One pole of a 400 V, 10 kA rail-mounted breaker is 18 mm wide and closes between two half-shells. Design the right-hand one, 9 mm deep, into which the line lays the works. In mm, X runs from the rail face and Y from the lower end:
- 35 mm rail centred on Y 45. Board cover: opening 46 high, back at X 44.
- 2.5 tube rivets at (4, 11), (4, 79), (39.5, 16.5), (39.5, 73.5), (51, 26), (60.5, 63.6).
- Pins 2 x 14 for rocker (48, 51) and handle (59, 33), centred on the parting. The rocker needs an OFF stop.
- Magnet resting at Y 24.3; arc chute with side cheeks 21.2 x 12 around (14.35, 28.5) and plates from Y 22 to 37.
- Terminal screws at Y 8.7 and 81.3, with 7.8 heads, kept captive.
- From X 58, the other shell reaches 4.4 over the parting.
- The next pole lies against the outside.

It must withstand arc gas, 4 kV impulses and 50 N wire tugs. We need 1,000,000 a year.

Glass-filled, flame-retardant PA6 insulates and is stiff in thin walls. The mould opens across the pole, with 0.6° of draft. The openings for wires, screws and gas all lie on the parting, so no slides are needed.

Of the 9 mm depth, 7.6 mm is room inside and 0.2 mm is sunk outside, which leaves a 1.2 mm wall. Only a border, the collars of the holes and a patch on the nose touch the next pole.

Five rivets stand in sleeves 4.4 mm across that reach 4.8 mm into the other shell, so there is no straight seam from live parts to brass. The sixth lies in the nose, which is cut back 4.4 mm for the other shell.

Pins sit in blind bores, so their ends stay covered. The rocker's stop is braced by a rib running down to the magnet's seat. Terminal wells of 7.2 mm hold back the 7.8 mm screw heads. The nose is 45 mm high, 1 mm less than the board's opening.

CAD program (CadQuery, mm):

```python
"""Base."""

import math
import cadquery as cq

pitch, height, wall, rib, lap, slope = 18, 90, 1.2, 1.1, 4.8, 0.6
half = pitch / 2  # the poles are riveted face to face
floor = 7.6  # inside of the side walls
shoulder, front, nose_step, nose_low = 43.5, 64, 58, 22.5
rail_edge, heel = 27.4, -5  # recess 35.2 for the top-hat rail 35 x 7.5 of IEC 60715
rivets = [(4, 11), (4, 79), (39.5, 16.5), (39.5, 73.5), (51, 26), (60.5, 63.6)]
rivet_d = 2.5
rivet_seat = 7
window_w = 4.4
port_at, pip_at, peg_hole_at = (57.2, 56.5), (10.5, 56), (5.5, 17)
port_floor, pip_floor, field_depth, border = 7.4, 7.8, 0.2, 1.4
vents, vent_size = (1.1, 3.7), (1.6, 10)
screw_y = 8.7
well_d = 7.2
comb_mouth, wire_mouth = (6.7, 17, 4.8), (16.5, 30, 5.8)  # from, to, half width
guard_x = 6.1
guard_w = 11.2
bar_x = 15.25
bar_t = 1.5
bar_w = 8
bar_foot = 16.75
bar_back, bar_face = bar_x - bar_t / 2, bar_x + bar_t / 2
frame_y = 9.2
grip_x = 37.5
tongue_x = 24.5
tongue_w = 7.4
end_wall = 1
track = (1.2, 2.2)
track_rib = (2.3, 3.5)
slide_travel, hook_x, detent_x, detent_h = 4.2, -0.05, 28.6, 0.7
release_w = 4
catch_w = 7
beak_w = 3.4
catch_guide = 7.4
catch_spring_at = (0.05, 15.6)
yoke_path = [(29.5, 46.1), (29.5, 43.6), (42.9, 43.6), (42.9, 24.8), (30.3, 24.8)]
runner_t = 0.8
strip_w = 6
yoke_w = 12.4
bimetal_size = (33.8, 4, 0.6)
adjuster_d = 2
adjuster_l = 5
nut_af = 4
nut_t = 1.6
nut_y = 1.9
fulcrum = (15.5, 61.7)
splitter_w = 13
chute_at = (14.35, 22)
tabs = (3.5, 9.5)
cheek_size = (21.2, 12, 1)
shield_posts, shield_t, guide_t, guide_margin = [(27.4, 37.6), (11, 52.2)], 1.2, 0.8, 4
coil_at = (36, 23.5)
handle_at = (59, 33)
cheek_r = 10.1
cheek_z = 6.2
handle_legs = 150
pivot = (48, 51)
pin_d = 2
pin_l = 14
hub_d = 4.2
tilt = -20
flag_from = -23
opening_spring_at = (5, 3.1)
leg_r = 6
leg_angle = 38
peg_d = 1.8


def polar(r, angle):
    return r * math.cos(math.radians(angle)), r * math.sin(math.radians(angle))


def frame(x, y, angle=0):
    return cq.Location(cq.Vector(x, y, 0), cq.Vector(0, 0, 1), angle)


root = frame(6.4, 69.1, -17)
adjuster = root * frame(-0.75, runner_t / 2 + bimetal_size[2], 9) * frame(0.75, 0)  # the calibration screw's tip; Y is its axis


# A profile is a width and points: a polygon if the width is 0, else a line of that width with round ends.
def outline(*points):
    return 0, list(points)


def rect(x0, y0, x1, y1):
    return outline((x0, y0), (x1, y0), (x1, y1), (x0, y1))


def disc(d, at=(0, 0)):
    return d, [at]


def bar(width, *points):
    """A line of even width with round ends."""
    return width, list(points)


def ribs(*lines):
    return [bar(rib, *line) for line in lines]


def inset(points, t):
    """The corners of a polygon whose sides are moved inwards by t."""
    points = list(points)
    following = points[1:] + points[:1]
    area = sum(ax * by - ay * bx for (ax, ay), (bx, by) in zip(points, following))
    t = math.copysign(1, area) * t
    corners = []
    for (ax, ay), (bx, by), (cx, cy) in zip(points[-1:] + points[:-1], points, following):
        l0, l1 = math.hypot(bx - ax, by - ay), math.hypot(cx - bx, cy - by)
        ux, uy, vx, vy = (bx - ax) / l0, (by - ay) / l0, (cx - bx) / l1, (cy - by) / l1
        k = t / (1 + ux * vx + uy * vy)
        corners.append((bx - k * (uy + vy), by + k * (ux + vx)))
    return corners


def rounded(points, r):
    """A convex polygon with round corners."""
    centres = inset(points, r)
    return [bar(2 * r, *centres, centres[0]), outline(*centres)]


def moved(place, *profiles):
    return [(width, [(place * cq.Location(cq.Vector(x, y, 0))).toTuple()[0][:2] for x, y in points])
            for width, points in profiles]


def turned_over(points):
    return [(x, height - y) for x, y in reversed(points)]


def both_ends(*profiles):
    return [*profiles, *[(width, turned_over(points)) for width, points in profiles]]


def facet(*corners):
    return cq.Face.makeFromWires(cq.Wire.makePolygon([cq.Vector(*c) for c in corners], close=True))


def frustum(start, end, z0, z1):
    """The solid between two polygons with parallel sides."""
    low, high = [(x, y, z0) for x, y in start], [(x, y, z1) for x, y in end]
    walls = [facet(low[i - 1], low[i], high[i], high[i - 1]) for i in range(len(low))]
    return cq.Solid.makeSolid(cq.Shell.makeShell([facet(*low), facet(*high), *walls]))


def cone(at, r0, r1, z0, z1, start=0, sweep=360):
    """A cone, or a sector of one."""
    x, y = at
    (x0, y0), (x1, y1) = polar(r0, start), polar(r1, start)
    section = facet((x, y, z0), (x + x0, y + y0, z0), (x + x1, y + y1, z1), (x, y, z1))
    return cq.Solid.revolve(section, sweep, cq.Vector(x, y, 0), cq.Vector(x, y, 1))


def drafted(profile, z0, z1, angle):
    width, points = profile
    t = abs(z1 - z0) * math.tan(math.radians(angle))
    if not width:
        return [frustum(points, inset(points, t), z0, z1)]
    r0, r1 = width / 2, width / 2 - t
    if len(points) == 1:
        return [cone(points[0], r0, r1, z0, z1)]

    solids, headings = [], []
    for (ax, ay), (bx, by) in zip(points, points[1:]):
        heading = math.degrees(math.atan2(by - ay, bx - ax))
        sections = []
        for r in (r0, r1):
            nx, ny = polar(r, heading + 90)
            sections.append([(ax + nx, ay + ny), (ax - nx, ay - ny), (bx - nx, by - ny), (bx + nx, by + ny)])
        solids.append(frustum(*sections, z0, z1))
        headings.append(heading)

    # round ends, and the outer sides of the bends
    if points[0] == points[-1]:
        headings = [headings[-1], *headings]
    else:
        headings = [headings[0] + 180, *headings, headings[-1] + 180]
    for at, before, after in zip(points, headings, headings[1:]):
        turn = (after - before + 180) % 360 - 180
        solids.append(cone(at, r0, r1, z0, z1, before - 90 if turn > 0 else after + 90, abs(turn)))
    return solids


def prisms(profiles, z0, z1, angle=slope):
    """Extrudes from z0 to z1, narrowing by the mould's draft."""
    return cq.Workplane().newObject([s for p in profiles for s in drafted(p, z0, z1, angle)])


def stand(profiles, top=0):
    return prisms(profiles, -floor, -top)


rim = [(0, rail_edge), (-2, rail_edge), (heel, 23), (-3, 0), (grip_x, 0), (grip_x, 3), (shoulder, 3), (shoulder, 18),
       (42.8, 18), (42.8, 20.8), (shoulder, 20.8), (shoulder, nose_low), (nose_step, nose_low)]
lining = [(wall, 26.1), (-1.4, 26.1), (-3.7, 22.8), (-1.85, end_wall), (36.3, end_wall), (36.3, 4.1), (42.3, 4.1), (42.3, 14),
          (41.2, 14), (41.2, 23.9), (front - wall, 23.9)]
# the side of the arc's way from the open contacts to the chute
arc_side = [(2.7, 37.5), (27.8, 37.5), (27.8, 60.4), (20.5, 60.4), (2.7, 44.3)]


def detent(x, play=0):
    """The section of the tooth on a slide's tab, and of its notches in the shells"""
    y = track[1]
    return outline((x - 0.65 - play, y), (x + 0.65 + play, y),
                   (x + 0.15 + play, y + detent_h + play), (x - 0.15 - play, y + detent_h + play))


# The outside of a shell; its side is sunk within a border and the collars of its holes.
face = -half
rays = [frame(*handle_at, a) for a in (-24, 24)]

chord = math.sqrt(cheek_r**2 - (front - handle_at[0]) ** 2)
bend = math.sqrt(0.5)
field = (
    cq.Workplane(origin=(0, 0, face))
    .moveTo(front - 1, 23)
    .threePointArc((front - 1 + bend, 24 - bend), (front, 24))
    .lineTo(front, handle_at[1] - chord)
    .threePointArc((handle_at[0] + cheek_r, handle_at[1]), (front, handle_at[1] + chord))
    .lineTo(front, height - 24)
    .threePointArc((front - 1 + bend, height - 24 + bend), (front - 1, height - 23))
)
for point in [(nose_step, height - 23), *turned_over(rim), *rim, (nose_step, 23)]:
    field = field.lineTo(*point)
collars = [disc(7.2, at) for at in rivets[:-1]] + [disc(10.4, port_at), rect(nose_step - 0.5, port_at[1] - 2, front, height)]
collars += [disc(9.6, pip_at), disc(6.2, peg_hole_at)]
field = field.close().offset2D(-border, "intersection").extrude(field_depth).cut(prisms(collars, face - 1, face + 1, 0))

cheek = prisms([disc(2 * cheek_r, handle_at)], -cheek_z, face).intersect(prisms([rect(62, 0, 80, height)], 0, face - 1, 0))
lock_notch = rounded([(7.7, -1.6), (12, -1.6), (12, 1.6), (7.7, 1.6)], 0.8)
seal_notch = cq.Workplane("YZ", origin=(42.1, height - screw_y, face)).slot2D(3.8, 2.2, 90).extrude(2)

body = (
    prisms([outline(*rim, *turned_over(rim)), *rounded([(50, 23), (front, 23), (front, height - 23), (50, height - 23)], 1)], 0, face)
    .combine()
    .faces("<Z").edges().chamfer(0.25)
    .union(cheek)
    .union(prisms([disc(17, handle_at)], -cheek_z, -window_w))
    .cut(field)
    .cut(prisms([p for at in rays for p in moved(at, *lock_notch)], face, -7.3))  # notches for a handle lock
    .cut(prisms([disc(4.6, at) for at in rivets], face, -rivet_seat))
    .cut(prisms([disc(7.8, port_at)], face, -port_floor, 20))
    .cut(seal_notch)  # notch for a terminal seal
    .cut(prisms([disc(7, pip_at)], face, -pip_floor, 10))
    .union(prisms([disc(4, pip_at)], -pip_floor, -pip_floor - 0.6, 10))
    .cut(prisms([disc(3.6, peg_hole_at)], face, -6.5))
)

# cage of the calibration nut
cage = (
    stand(moved(adjuster, rect(-5, 1, 3.1, 4.6), rect(1.6, 4, 3.1, 6)))
    .combine()
    .cut(prisms(moved(adjuster, rect(-nut_af / 2, nut_y - 0.05, nut_af / 2, nut_y + nut_t)), -floor, 0, -slope))
)

# arc chamber: chute pocket and the walled pocket of the arc guide, which the shield shuts
x, y = (size / 2 + 0.05 for size in cheek_size[:2])
chute = frame(chute_at[0], chute_at[1] + sum(tabs) / 2)
chute_top = splitter_w / 2 + 0.1
chute_pocket = stand(moved(chute, rect(-x - 1.7, -y - rib, x + 1.7, y + rib)), chute_top).cut(
    prisms(moved(chute, rect(-x, -y, x, y)), -floor, -chute_top, -slope)
)
guide_top = strip_w / 2 + shield_t + 0.1
guide_pocket = (
    stand(rounded(inset(arc_side, guide_margin - 0.7 - rib), 0.6), guide_top)
    .combine()
    .cut(prisms(rounded(inset(arc_side, guide_margin - 0.7), 0.6), -floor, -guide_top, -slope))
)

# The inside of a shell: its hollow less ribs, seats and bosses
spring_x = pivot[0] + opening_spring_at[0]
leg_x, leg_y = polar(leg_r, handle_legs + leg_angle)
stop = [rect(8.5, -1.5, 12, 0), bar(rib, (10.25, -1), (10.25, -16.7))]
room = (
    prisms([outline(*lining, *turned_over(lining))], 0, -floor)
    .union(prisms([disc(13.6, handle_at)], 0, -cheek_z))
    .cut(stand([rect(0, 25.5, 2.55, height - 25.5)]))
    .cut(stand([disc(4.6, at) for at in rivets] + [rect(*rivets[-1], front, 67)] + both_ends(rect(38.5, 13.9, 43, 17))))
    .cut(stand([disc(6.6, at) for at in rivets] + both_ends(rect(41, 6.6, 43, 10.8)), 5.9))
    .cut(stand([disc(9.6, port_at), bar(5, (60.8, 55), (60.8, 51))], cheek_z))  # also keeps the pawl's pin in
    # terminal shaft with the guides of frame, slide and guard
    .cut(stand(both_ends(rect(26, track_rib[0], 37, track_rib[1]),
                         *ribs([(42.5, 13.85), (35, 13.85), (34, 14.35), (10.05, 14.35), (10.05, 4.25)]))))
    .cut(stand(both_ends(rect(5, track_rib[0], 11, track_rib[1]), rect(10, track_rib[0], 32, 4.6)), guard_w / 2 + 0.1))
    .cut(stand(both_ends(*[rect(a, track_rib[0], b, track_rib[1])
                           for a, b in ((hook_x + slide_travel, guard_x - 0.05), (bar_face + 0.05, 18))]), 4.8))
    .cut(stand(both_ends(*ribs(*[[(10.1, frame_y + dy), (32, frame_y + dy)] for dy in (-1.8, 1.8)])), 6.7))
    # seats of the bars' feet, which take the screwdriver's push and the wire's pull
    .cut(stand(both_ends(*[rect(x0, 14.5, x0 + rib, bar_foot - bar_t / 2) for x0 in (17.4, 22.2)])))
    .cut(stand(ribs([(11.4, 14.4), (13.5, 18.05), (25.8, 18.05), (26.9, 19.15), (26.9, 34.8)],
                    [(20.5, height - 18.05), (23, height - 18.05)])))
    # channel of the catch, with guides and spring seat, and the shoulder of its lever
    .cut(stand(both_ends(*ribs([(2, 15.1), (2, 27)]), rect(-1.15, 14.5, 2.3, catch_spring_at[1]),
                         rect(-0.75, catch_guide - rib, 0.35, catch_guide))))
    .cut(stand(both_ends(rect(-4, 21.5, 2, 22.6), rect(-3, catch_guide - rib, 0, catch_guide)), catch_w / 2 + 0.15))
    .cut(stand(both_ends(rect(-1.15, 18, 2, 19.1)), 1.4))
    .cut(stand(both_ends(*ribs([(3, 12), (2, 15.1)])), release_w / 2 + 0.15))
    # mechanism: pin bosses, post of the handle spring, pocket of the opening spring
    .cut(stand([disc(hub_d, at) for at in (pivot, handle_at)], window_w))
    .cut(stand([disc(peg_d, (handle_at[0] + leg_x, handle_at[1] + leg_y))], 6.4))
    .cut(stand([rect(spring_x + dx, 61, spring_x + dx + rib, 67) for dx in (-3.3, 2.2)]))
    .cut(stand(ribs([(spring_x, 64), (spring_x, 66.5)]), 5.5))
    # seats of yoke and bobbin
    .cut(stand([*ribs([(44, 30), (44, 40)], [(40.8, 44.7), (41.8, 44.7)]),
                rect(33.8, 22.3, 42, coil_at[1] - 0.05), rect(40.8, 22.3, 50, 24.3)]))
    .cut(stand(ribs(*[[(coil_at[0], yy - 1.2), (coil_at[0], yy + 1)] for _, yy in yoke_path[2:4]]), yoke_w / 2 + 0.05))
    # the runner's foot and fulcrum, and the partition that holds its knee and screens the bimetal from the arc
    .cut(stand([rect(2, 19.4, 4.9, 20.45), rect(3.75, 19.4, 4.9, 21.6), disc(2.2, fulcrum), *ribs([(20.6, 61.35), (26.8, 61.35)])]))
    .cut(cage)
    .cut(chute_pocket)
    .cut(stand(ribs([(10.5, 19.5), (10.5, 21.3)])))  # baffle of the vent
    .cut(guide_pocket)
    .cut(stand(ribs([(18, 40.5), (18, 49)]), strip_w / 2 + shield_t + guide_t + 0.2))
    .cut(stand(moved(frame(*pivot, tilt + flag_from), *stop), 2.3))  # stop of the rocker, braced against the yoke's seat
    .cut(stand([disc(8.6, pip_at)], 6.7))
    .cut(stand([disc(5.8, peg_hole_at)], 5.5))
)

body = (
    body.cut(room)
    .cut(prisms([rect(nose_step, 0, 80, height)], 0, -window_w))
    # sleeves and tongues cross the seam: creepage to the rivets, to the rail, and from the yoke to the front
    .union(prisms([disc(4.4, at) for at in rivets[:-1]], 0, lap))
    .union(prisms([rect(1.55, 16, 2.45, height - 16), rect(34, 22.45, 41.7, 23.3),
                   rect(40.9, 23, 41.7, 24.2), rect(41, 23.4, 49.8, 24.2)], 0, lap))
    .union(prisms([disc(2.4, at) for at in shield_posts], -floor, lap))  # they locate both arc shields
    .cut(prisms([p for at in rays for p in moved(at, rect(7.7, -0.7, 10, 0.7))], -window_w, -cheek_z))
    .cut(prisms(both_ends(rect(42.6, 16.5, 45, nose_low - 0.1)), 0, -4.5))
    .cut(prisms([disc(rivet_d + 0.28, at) for at in rivets], -rivet_seat, lap))
    .cut(prisms([disc(pin_d + 0.05, at) for at in (pivot, handle_at)], 0, -(pin_l / 2 + 0.05), 0))
    # the coupler's way from ON to reset
    .cut(prisms(moved(frame(*port_at), bar(4.6, polar(1.5, 130), polar(1.2, -75))), -6, -half, 0))
)

# openings for comb, wire, slide, bar, catch, gas and screws
for x0, x1, z in (comb_mouth, wire_mouth, (tongue_x, 38, tongue_w / 2 + 0.15)):
    body = body.cut(prisms(both_ends(rect(x0, -1, x1, 2)), 0, -z))
wells = (
    cq.Workplane("YZ", origin=(shoulder - 1.5, 0, 0))
    .pushPoints([(screw_y, 0), (height - screw_y, 0)])
    .circle(well_d / 2)
    .extrude(3)
)
result = (
    body.cut(prisms(both_ends(rect(35, end_wall, 38, 2.45)), 0, -floor))
    .cut(prisms(both_ends(*[detent(detent_x + dx, 0.05) for dx in (0, slide_travel)]), 0, -1.8, 0))
    .cut(prisms(both_ends(rect(bar_back - 0.05, 13, bar_face + 0.05, 15.2)), 0, -(bar_w / 2 + 0.05)))
    .cut(prisms(both_ends(rect(-3.7, 20.5, -3, 26), rect(-3.7, 22.7, 0, 28)), 0, -(catch_w / 2 + 0.15)))
    .cut(prisms(both_ends(rect(heel - 1, 23.1, -3, 26)), 0, -(beak_w / 2 + 0.2)))
    .cut(prisms([rect(vx - vent_size[0] / 2, -1, vx + vent_size[0] / 2, 2) for vx in vents], 0, -vent_size[1] / 2))
    .cut(prisms(moved(adjuster, rect(-0.15 - adjuster_d / 2, 0, 0.15 + adjuster_d / 2, adjuster_l)), 0, -(adjuster_d / 2 + 0.1)))
    .cut(wells)
)
```
